A servo motor's rotor, about 135 g, must be balanced to G 2.5 at 6,000 rpm by removing metal. One ring at each end of the magnets provides that metal.

What it meets, measured from the end face of the rotor's core:
- Shaft seat of 11.01 diameter; the ring is slid on and bonded.
- Magnet ends, between diameters 17.4 and 21.2, lie against one face. The ring must not lead their flux away.
- A glass wrap with an outside diameter of 21.6 runs on over the ring's rim.
- At the front, a bearing begins 3.6 from the core; its outer ring, 20 across, stands still and must not be touched.

Needed: 40,000 a year.

Steel would short-circuit the magnets' ends, so the ring is brass. C360 turns quickly from bar and drills cleanly when the rotor is balanced.

G 2.5 at 628 rad/s allows 4 µm of offset, or 0.54 g mm for 135 g. A 3 mm hole at radius 8.5, drilled 2 mm deep to the tip of a 118° point, removes 0.084 g and corrects 0.7 g mm, so a thickness of 2.5 mm gives enough to work with. The depth must be set at the tip, which leaves 0.5 mm of brass over the core and magnets; 2 mm at full diameter would put the tip 2.9 mm deep, through the ring. The thickness of 2.5 mm also leaves 1.1 mm to the front bearing.

The bore is 11.04 mm, which gives 0.03 mm on the diameter for the bond. The outside is 21 mm and leaves 0.3 mm for the wrap. Both bore edges have 0.3 mm chamfers. The rim is chamfered only on the outer side; on the seating side it stays sharp, so that the wrap runs from magnets to ring without a groove.

The part in CadQuery (millimetres):

```python
"""Balance ring."""

import cadquery as cq

RING_D, RING_BORE, RING_T, RING_CHAMFER = 21, 11.04, 2.5, 0.3  # the rings slide on, and are bonded

balance = (
    cq.Workplane("XY")
    .circle(RING_D / 2)
    .circle(RING_BORE / 2)
    .extrude(RING_T)
)

# both rims of the bore, and the top outer rim
balance = (
    balance.edges("%CIRCLE")
    .filter(lambda e: e.radius() < (RING_D + RING_BORE) / 4 or e.Center().z > RING_T / 2)
    .chamfer(RING_CHAMFER)
)

result = balance
```
